When someone tugs at a locked air-shower door, a holding magnet pulls with up to 2700 N on an armature screwed to the leaf, whose skin is only 0.8 mm steel over paper honeycomb. A hidden reinforcement behind that skin must take the armature's single M8 screw and spread its pull; measured from this screw, two loose 4 mm pins, 65 mm to each side, come 4.2 mm deep past the skin, and the leaf's folded top edge begins 47 mm above. It is closed in for the life of the door, in dry air at 15 to 35 °C, and 240 a year are wanted.

The 0.8 mm skin is thinner than one 1.25 mm pitch of the M8 thread, so the load needs area and the screw needs thread. A plate of 200 x 90 mm brings the pressure on the skin down to 2700 / 18,000 = 0.15 MPa. Its upper edge lies 45 mm above the screw, 2 mm short of the leaf's fold.

It is 8 mm thick, which gives the M8 thread a full diameter of engagement; nobody can reach a stripped thread inside a closed leaf. The same thickness keeps the plate flat. If the skin bears evenly, the bending at the screw hole is 2700 x 200/8 = 67,500 N mm, and over 82 x 8²/6 mm³ that makes 77 MPa, a third of the yield of S235.

The holes for the pins are 9 mm, so the 4 mm pins stay loose in them and the armature can tilt to meet its magnet.

The outline and pin holes are laser cut, and the middle is drilled and tapped in a jig. The plate is welded to the skin and coated with it.

The part in CadQuery (millimetres):

```python
"""Armature plate. Spreads a pull on the locked door over the inner skin and the core; the armature's pins enter its two holes"""

import cadquery as cq

BACKING = {5: 5, 8: 8}  # thickness of a tapped plate by its thread
CLEAR = {3: 3.4, 4: 4.5, 5: 5.5, 6: 6.6, 8: 9}


def grid(us, vs):
    return [(u, v) for v in vs for u in us]


def row(count, pitch, middle=0):
    return [middle + (k - (count - 1) / 2) * pitch for k in range(count)]


ARMATURE_PINS = row(2, 130)


ARMATURE_PLATE = (200, 90)


def make_backing_plate(size, holes=(), thread=5):
    """Tapped plate behind a skin"""
    plate = (
        cq.Workplane("XY")
        .box(*size, BACKING[thread], centered=(True, True, False))
        .edges("|Z")
        .fillet(2)
    )
    if holes:
        plate = (
            plate.faces(">Z")
            .workplane(origin=(0, 0, 0))
            .pushPoints(holes)
            .hole(thread)
        )
    return plate


threads = ((0, 0),)

result = (
    make_backing_plate(ARMATURE_PLATE, threads, 8)
    .faces(">Z")
    .workplane(origin=(0, 0, 0))
    .pushPoints(grid(ARMATURE_PINS, [0]))
    .hole(CLEAR[8])
)
```
